A ball nut pushes a robot's arm carriage through this piece, which also meets the buffers at both ends of the stroke. Datum: the screw's axis and the piece's front face.
- Carriage: a flat face 51 mm above the axis, with four M10 screws 12 and 38 mm behind the front, at ±38, and two 10 mm dowels 25 behind, at ±18.
- Nut: 50 mm body, inserted from behind, its flange 50 mm behind the front; six M8 on 65 mm, at 0, 45, 135, 180, 225 and 315 degrees from level. It needs 0.4 mm of play to find its place.
- Front buffers: 50 mm across, at ±80, 19 up.
- Rear buffers: 30 mm across, at ±99, 1 and 34 up, met 20 mm behind the front.
- Thrust: 14 kN at peak.
- Beams at ±115 on both sides; a motor's top 38 mm below the axis.
- 200 pieces yearly.

Thrust acts 51 mm below the carriage's face, so 14 kN tips the bracket with 714 N m. About the block's edge the outer pair of M10 screws takes 714,000 × 38 / (2 × (38² + 12²)) = 8.5 kN each, well within their preload. The two dowels could carry all the shear alone, at 89 MPa.

I mill it from one S355 block, since the nut's bore must be square to its flange face and true to the top. The body is 100 mm wide and 50 deep. Wings of 20 mm reach out to ±112, 3 mm from the beams, so their two faces meet front and rear buffers. Radii of 11 mm join them to the body underneath.

The underside ends 35 mm below the axis with slanted corners, just over the motor. The nut's bore is 50.4 mm.

The part in build123d (millimetres):

```python
"""Reach nut bracket. Its front face lies on z = 0; its wings meet the buffers."""

import math
from types import SimpleNamespace as Sizes
from build123d import *

def polar(radius, angle, about=(0, 0)):
    return about[0] + radius * math.cos(math.radians(angle)), about[1] + radius * math.sin(math.radians(angle))


PITCH = {3: 0.5, 4: 0.7, 5: 0.8, 6: 1, 8: 1.25, 10: 1.5, 12: 1.75, 16: 2, 20: 2.5}
LEAD_IN = 0.5
DOWEL_PLAY = 0.05
BEAM_Y, BEAM_Z, BEAM_T, BEAM_ENDS, SHOULDER_H = 115, 1469, 26, (-164, 292), 4
REACH_RAIL = Sizes(size=25, length=BEAM_ENDS[1] - BEAM_ENDS[0], y=140, w=23, h=22, waist=16.6, pitch=30, holes=15, screw=6, hole=7, head=11, sink=9, top=40, gap=5.5, block_w=48, block_l=81, steel_l=57, grid=35, deep=8, blocks=(-49, 37))
REACH_SCREW = Sizes(d=32, lead=10, thread=371, nut=50, nut_l=62, flange=80, flange_t=12, flat=62, pcd=65, nut_bolt=8, angles=(0, 45, 135, 180, 225, 315),
                    journal=25, bearing=62, width=17, wall=4, lock=(38, 7), end=20, end_l=26, key=6, seat=14, bolt=6, bolt_l=35, bolt_pcd=84, bolt_start=0, cover=8, cover_bore=36, play=0.03)
NUT_PLAY = 0.4  # each ball nut finds its place on its screw before its flange is tightened
REACH_Z = 1480
SADDLE_T = 25
SADDLE_Z = BEAM_Z + BEAM_T + REACH_RAIL.top
REACH_BRACKET_X, REACH_BRACKET_T, REACH_WING_T = -10, 50, 20  # the first: its front face, in the carriage's own x
HIGH = (Align.CENTER, Align.CENTER, Align.MAX)
X, Y, Z = Vector(1, 0, 0), Vector(0, 1, 0), Vector(0, 0, 1)


def frame(origin, z=Z, x=None):
    """A place whose z axis points out of a face."""
    z = Vector(z)
    return Location(Plane(origin, x_dir=x if x is not None else Y if abs(z.X) > 0.9 else X, z_dir=z))


def corners(width, height, z=0, about=(0, 0)):
    return [Pos(about[0] + i * width / 2, about[1] + j * height / 2, z) for i in (-1, 1) for j in (-1, 1)]


def drill(places, d, depth):
    with Locations(*places):
        Cylinder(d / 2, depth, align=HIGH, mode=Mode.SUBTRACT)


def blind_thread(places, d, depth):
    drill(places, d, depth)
    drill(places, round(d - PITCH[d] + 0.01, 1), depth + 2 * PITCH[d])


def cone_mouth(places, mouth, hole):
    with Locations(*places):
        Cone(hole / 2, mouth / 2, (mouth - hole) / 2, align=HIGH, mode=Mode.SUBTRACT)


def seat(places, d, depth):
    """A bored hole with its lead-in."""
    drill(places, d, depth)
    cone_mouth(places, d + 2 * LEAD_IN, d)


def outline(points, radius=0, plane=Plane.XY):
    """A face through the points, with round corners."""
    area = sum(a[0] * b[1] - a[1] * b[0] for a, b in zip(points, points[1:] + points[:1]))
    with BuildSketch(plane) as sketch:
        Polygon(*(points if area > 0 else points[::-1]), align=None)
        if radius:
            fillet(sketch.vertices(), radius)
    return sketch.sketch


def both_sides(half):
    """Points of an outline that is symmetric about x = 0."""
    return half + [(-x, y) for x, y in reversed(half)]


def mirrored(point, z):
    return [Pos(point[0], i * point[1], z) for i in (-1, 1)]


REACH_BRACKET_MIDDLE = REACH_BRACKET_X - REACH_BRACKET_T / 2
REACH_BRACKET_HOLES = corners(26, 76, SADDLE_T, (REACH_BRACKET_MIDDLE, 0))
REACH_BRACKET_DOWELS = mirrored((REACH_BRACKET_MIDDLE, 18), SADDLE_T)


def nut_holes(screw, z):
    return [Pos(*polar(screw.pcd / 2, angle), z) for angle in screw.angles]


top, body, wing = SADDLE_Z - SHOULDER_H - REACH_Z, 50, BEAM_Y - 3

def under(places):
    return [frame((at.position.Y, top, REACH_BRACKET_X - at.position.X), Y) for at in places]

with BuildPart() as bracket:
    with BuildSketch() as section:
        add(outline(both_sides([(32, -35), (body, -17), (wing, -17), (wing, top)])))
        fillet([v for v in section.vertices() if abs(v.X) == body], 11)
    extrude(amount=REACH_WING_T)
    extrude(outline(both_sides([(32, -35), (body, -17), (body, top)])), REACH_BRACKET_T)
    seat([Pos(0, 0, REACH_BRACKET_T)], REACH_SCREW.nut + NUT_PLAY, REACH_BRACKET_T)
    blind_thread(nut_holes(REACH_SCREW, REACH_BRACKET_T), REACH_SCREW.nut_bolt, 16)
    blind_thread(under(REACH_BRACKET_HOLES), 10, 20)
    drill(under(REACH_BRACKET_DOWELS), 10 + DOWEL_PLAY, 15)

result = bracket.part
```
